A status light on the nose of an underwater robot, seen from the pool's edge as a row of lit segments.

- It fills a slot in the shell, 10 mm high, 166 mm wide at the top and 150 mm at the bottom. The slot narrows inward by 0.7° a side.
- The shell's face there is curved in plan, roughly 1,700 mm in radius, and leans back by 3.4°.
- Behind the slot, 9 mm in from the face, two tabs, 3 mm thick, have holes for 2.9 × 9.5 mm tapping screws, 69 mm either side of the middle.
- A potted LED strip, 128 × 5.8 × 3.6 mm and curved to a radius of 1,100 mm, is glued in from behind. Its lead leaves rearward.
- Flooded on both sides; the pump's suction behind it is at most 2 kPa.
- Chlorine, sun and knocks from the wall; 40,000 a year.

The part is a lens and the holder of its own light source, so clear PC suits it: it passes the light and takes knocks. The grade must be UV-stabilised, as plain PC yellows and turns brittle in the sun. The part is injection moulded, parted along the curved edge of its face, where it is widest.

The outline follows the slot with 0.15 mm of play all round, and the front is upright, with a radius of 1,100 mm. It isn't flush with the shell, which leans back and is flatter: at the middle the front stands 0.5 mm proud at its lower edge and 1.1 mm at its upper, and its lower corners lie about 0.5 mm deep. For a flush front, the face and its grooves must follow the shell's own surface before the mould is cut. The pocket's floor must then stay upright, with its 1,100 mm radius for the strip, and lie 1 mm further back, which leaves at least 2.4 mm of wall. From behind, a pocket 130 mm wide and about 6.3 mm high leaves a 2.4 mm front wall and takes the strip with about 0.25 mm of glue room above and below.

Ten grooves, 1.6 mm wide and 0.8 mm deep, divide the face into eleven segments at 13.3 mm pitch. They are shallow, so 1.6 mm of wall remains under them.

The ends carry the screw pilots, about 7 mm deep from the back. No screw passes through the front, and the potted strip is watertight itself, so it needs no dry room. The play round the lens lets in a little unfiltered water while the pump runs.

The part in FreeCAD (millimetres):

```python
"""Light bar, in the robot's axes: z is up and the face looks toward -y. The middle of the face is at (0, -233.6, 143.5)."""

import math
import FreeCAD as App
import Part
from FreeCAD import Vector

SLIGHT = 0.7
SMALL_PILOT = 2.3
SIDES = (1, -1)  # left, right
BAR, BAR_Z, BAR_Y, BAR_R, BAR_CELLS = (168, 150, 10), 143.5, -233.6, 1100, 11
BAR_DEPTH, BAR_SCREWS, BAR_TAB = 9, (69, -69), -219.4


def lean(height, draft):
    return abs(height) * math.tan(math.radians(draft))


def outline(corners, y, grow=0):
    """An outline through anticlockwise corners (x, z), moved outward by grow."""
    spots = [Vector(x, y, z) for x, z in corners]
    points = []
    for k, spot in enumerate(spots):
        come = (spot - spots[k - 1]).normalize()
        go = (spots[(k + 1) % len(spots)] - spot).normalize()
        out = Vector(come.z + go.z, 0, -come.x - go.x).normalize()
        points.append(spot + out * (grow / math.cos(come.getAngle(go) / 2)))
    return Part.makePolygon(points + points[:1])


def oblong(size, x=0, z=BAR_Z):
    return [(x + s * size[0] / 2, z + t * size[1] / 2) for s, t in ((1, -1), (1, 1), (-1, 1), (-1, -1))]


def prism(corners, draft, grow=0, start=BAR_Y - 4, end=BAR_Y + 22):
    """An outline at y = start, drawn to end and narrowing by the draft."""
    return Part.makeLoft([outline(corners, start, grow), outline(corners, end, grow - lean(end - start, draft))], True, True)


def pilot(x, z, mouth, floor, d):
    """The cored hole of a tapping screw, d across at half its depth."""
    way, taper = math.copysign(1, floor - mouth), lean(floor - mouth, 0.55) / 2
    profile = [(0, mouth - way), (d / 2 + 0.4, mouth - way), (d / 2 + 0.4, mouth), (d / 2 + taper, mouth + way * 0.6), (d / 2 - taper, floor), (0, floor)]
    points = [Vector(x + r, y, z) for r, y in profile]
    face = Part.Face(Part.makePolygon(points + points[:1]))
    return face.revolve(Vector(x, 0, z), Vector(0, 1, 0), 360)


def bar_outline(grow=0):
    """The light bar's slot, from 4 in front of it."""
    top, bottom, high = BAR[0] / 2, BAR[1] / 2, BAR[2] / 2
    corners = [(-bottom, -high), (bottom, -high), (top - 1, high - 3), (top - 1, high), (1 - top, high), (1 - top, high - 3)]
    return prism([(x, BAR_Z + z) for x, z in corners], SLIGHT, grow + lean(4, SLIGHT))


def bar_barrel(t):
    return Part.makeCylinder(BAR_R - t, 40, Vector(0, BAR_Y + BAR_R, BAR_Z - 20))


pitch = (BAR[1] - 4) / BAR_CELLS
lens = bar_outline(-0.15).common(bar_barrel(0))
lens = lens.cut(bar_barrel(BAR_DEPTH))
lens = lens.cut(prism(oblong((2 * BAR_SCREWS[0] - 8, BAR[2] - 3.9)), -SLIGHT).common(bar_barrel(2.4)))
for x in (pitch * (k - BAR_CELLS / 2) for k in range(1, BAR_CELLS)):
    lens = lens.cut(Part.makeBox(1.6, 30, 30, Vector(x - 0.8, BAR_Y - 15, 120)).cut(bar_barrel(0.8)))
for x in BAR_SCREWS:
    lens = lens.cut(pilot(x, BAR_Z, BAR_TAB - 2.6, BAR_TAB - 10.1, SMALL_PILOT))
for s in SIDES:
    lens = lens.cut(prism(oblong((3.4, 3.3), s * (BAR[1] / 2 + 0.2), BAR_Z + 1.6), -SLIGHT).common(bar_barrel(2.4)))

result = lens
Part.show(result)
```
